- Open body of a wheelbarrow for muck, feed and sand: at least 160 l level, 2,000 N, emptied forwards.
- Datum, mm: x from the mid-plane, y back from the axle, z from the ground.
- Floor rests on two rails, tops at z 334, x ±152, straight from y -50 to 780.
- Two bearers between them, tops at z 329, y 365 and 600, each with M8 carriage bolts at x ±110 in slots 9 x 20, long in y.
- Front rim rests on a bar 440 long and 25 wide, top at z 767, y -277, falling 2° to the rear; M8 carriage bolts at x ±110 in slots 9 x 20, long in x.
- Bolt heads: 20 diameter, 4.5 high, 8 mm square necks. Floor heads must not catch a shovel.
- Tyre: 400 diameter, axle at z 200; keep 25 clear.
- Width limit 850.
- Sun, frost, urine, forks.
- 4,000 a year; a low tooling cost matters.

HDPE stands urine and frost and does not rust. Sun makes plain HDPE brittle, so the sheet must be a black grade with 2 to 2.5% carbon black. Vacuum forming needs only one tool half, which suits 4,000 a year. The tool is hollow, so the underside that meets the steel comes out exact while the wall, 4 mm on average, may vary.

Every wall leans for release and for tipping: the front 47° from upright, the sides 24° at the foot and almost upright at the rim, the rear 18°. The front wall passes the tyre with 37 mm to spare. With a 487 mm floor and a depth of about 415 mm the tray holds about 185 l.

Three flutes, 5 mm deep, bring the floor down onto the bearers, stiffen it, and sink the 4.5 mm bolt heads. Square holes of 8.5 mm stop the bolts turning. The frame's slots let the tray grow and shrink, by about 5 mm between the front and rear bolts over 40 °C.

The rim turns down 40 mm for stiffness and hides the front bar. Corners between walls have radii of 55 to 60 mm and the floor's edge 35 mm, because sharp corners would form thin.

The part in CadQuery (millimetres):

```python
"""Tray."""

from math import cos, radians, sin, tan
import cadquery as cq

WALL = 4  # the mean of a formed wall; the underside, which meets the frame, is the exact side
FLOOR_FRONT, FLOOR_REAR, FLOOR_HALF, FLOOR_R, TUB_H = 205, 692, 220, 35, 460
FRONT_SLOPE, REAR_SLOPE, SIDE_SLOPE, SIDE_CROWN, TAPER = 47, 18, 24, 1100, 3.5
FRONT_R, REAR_R = 60, 55
TOP_R, UNDER_R = (13, 16), (9.5, 12.5)  # the rim's outer edge and inner lip, on its top and on its underside
FLUTE_Y, FLUTE_L, FLUTE_W, FLUTE_H, FLUTE_SLOPE, FLUTE_R = 445, 400, 50, 5, 30, 15  # three flutes stiffen the floor and sink the bolts' heads
BRIM_Y, BRIM_Z, BRIM_FALL, SKIRT, SKIRT_DRAFT = -307, 772, 2, 40, 10
BRIM = [(298, 0, 75), (329, 140, 400), (385, 1160, 55)]  # plan corners: half width, distance from the front, radius
BRIM_PLANE = cq.Plane((0, BRIM_Y, BRIM_Z), (1, 0, 0), (0, sin(radians(BRIM_FALL)), cos(radians(BRIM_FALL))))
HEM_PLANE = cq.Workplane(BRIM_PLANE).workplane(offset=-SKIRT).plane
BAR_BACK = 30
BOLT_X = 110
BOLT_D = 8
SQUARE = BOLT_D + 0.5
RAIL_D = 31.75
RAIL_Z = 318
RAIL_TOP = RAIL_Z + RAIL_D / 2
FLOOR_Z, BEARER_Z = RAIL_TOP, RAIL_TOP - FLUTE_H  # the floor lies on the rails, and its flutes on the bearers
BEARER_Y = (365, 600)
FLOOR_BOLTS = [(x, y) for y in BEARER_Y for x in (-BOLT_X, BOLT_X)]  # on the tray's underside
RIM_BOLTS = [(x, BAR_BACK) for x in (-BOLT_X, BOLT_X)]


def tub(inset):
    """The tray's body as a solid: its outside at inset 0, its room at one wall."""
    front = [(FLOOR_FRONT - z * tan(radians(FRONT_SLOPE)) + inset / cos(radians(FRONT_SLOPE)), FLOOR_Z + z) for z in (TUB_H, inset)]
    rear = [(FLOOR_REAR + z * tan(radians(REAR_SLOPE)) - inset / cos(radians(REAR_SLOPE)), FLOOR_Z + z) for z in (inset, TUB_H)]
    body = (
        cq.Workplane("YZ", origin=(-2 * FLOOR_HALF, 0, 0))
        .polyline(front + rear)
        .close()
        .extrude(4 * FLOOR_HALF)
    )
    for side in (1, -1):  # crowned side walls that open toward the rear
        foot = cq.Location((side * FLOOR_HALF, FLOOR_FRONT, FLOOR_Z), (0, 0, 1), -side * TAPER)
        axis = (
            foot
            * cq.Location((0, 0, 0), (0, 1, 0), side * SIDE_SLOPE)
            * cq.Location((-side * SIDE_CROWN, 0, 0), (1, 0, 0), 90)
            * cq.Location((0, 0, 0), (0, 0, 1), 90)
        )
        crown = cq.Workplane("XY").cylinder(2 * SIDE_CROWN, SIDE_CROWN - inset)
        body = body.intersect(cq.Workplane(obj=crown.val().moved(axis)))
    for end, radius in (("<Y", FRONT_R), (">Y", REAR_R)):
        body = body.faces("%PLANE").faces(end).edges("%ELLIPSE").fillet(radius - inset)
    body = body.faces("<Z").edges().fillet(FLOOR_R - inset)

    narrower = 2 * inset * tan(radians(FLUTE_SLOPE / 2))
    length, width = FLUTE_L - narrower, FLUTE_W - narrower
    run = 2 * FLUTE_H / tan(radians(FLUTE_SLOPE))
    flute = (
        cq.Workplane("XY", origin=(0, FLUTE_Y, FLOOR_Z + inset))
        .slot2D(length, width, 90)
        .workplane(offset=-FLUTE_H)
        .slot2D(length - run, width - run, 90)
        .loft(ruled=True)
    )
    for x in (-BOLT_X, 0, BOLT_X):
        body = body.union(flute.translate((x, 0, 0)))
    floor = body.faces("|Z").faces("<Z[-2]").val()
    body = body.newObject([edge for wire in floor.innerWires() for edge in wire.Edges()]).fillet(FLUTE_R + inset)
    return body.edges("<Z").fillet(FLUTE_R + WALL - inset)


def brim_plan(inset):
    """The tray's outline at the lower edge of its rim."""
    corners = [(x, y, 0) for x, y, _ in BRIM] + [(-x, y, 0) for x, y, _ in reversed(BRIM)]
    plan = cq.Wire.makePolygon([cq.Vector(*corner) for corner in corners], close=True)
    for _, y, radius in BRIM:
        plan = plan.fillet2D(radius, [v for v in plan.Vertices() if abs(v.Y - y) < 1e-3])
    return plan.offset2D(-inset)[0] if inset else plan


def brim(inset, edge_r, lip_r):
    """The turned-down rim as a solid ring: its top side at inset 0, its underside at one wall."""
    height = SKIRT - inset
    hem_inset = inset / cos(radians(SKIRT_DRAFT))
    hem = brim_plan(hem_inset).moved(HEM_PLANE.location)
    top = brim_plan(hem_inset + height * tan(radians(SKIRT_DRAFT))).moved(
        HEM_PLANE.location * cq.Location((0, 0, height))
    )
    level = cq.selectors.ParallelDirSelector(BRIM_PLANE.zDir)
    ring = cq.Workplane(obj=cq.Solid.makeLoft([hem, top], True))
    ring = ring.faces(level).faces(">Z").edges().fillet(edge_r)
    ring = ring.cut(tub(WALL - inset))
    lip = ring.faces(level).faces(">Z").val().innerWires()[0]
    return ring.newObject(lip.Edges()).fillet(lip_r)


above_hem = cq.Workplane(HEM_PLANE).rect(3000, 3000).extrude(TUB_H)
floor_holes = (
    cq.Workplane("XY", origin=(0, 0, BEARER_Z))
    .pushPoints(FLOOR_BOLTS)
    .box(SQUARE, SQUARE, 4 * WALL)
)
rim_holes = (
    cq.Workplane(BRIM_PLANE)
    .workplane(offset=-WALL)
    .pushPoints(RIM_BOLTS)
    .box(SQUARE, SQUARE, 4 * WALL)
)

tray = (
    tub(0)
    .cut(tub(WALL))
    .cut(above_hem)
    .union(brim(0, *TOP_R).cut(brim(WALL, *UNDER_R)))
    .cut(floor_holes)
    .cut(rim_holes)
)

result = tray
```
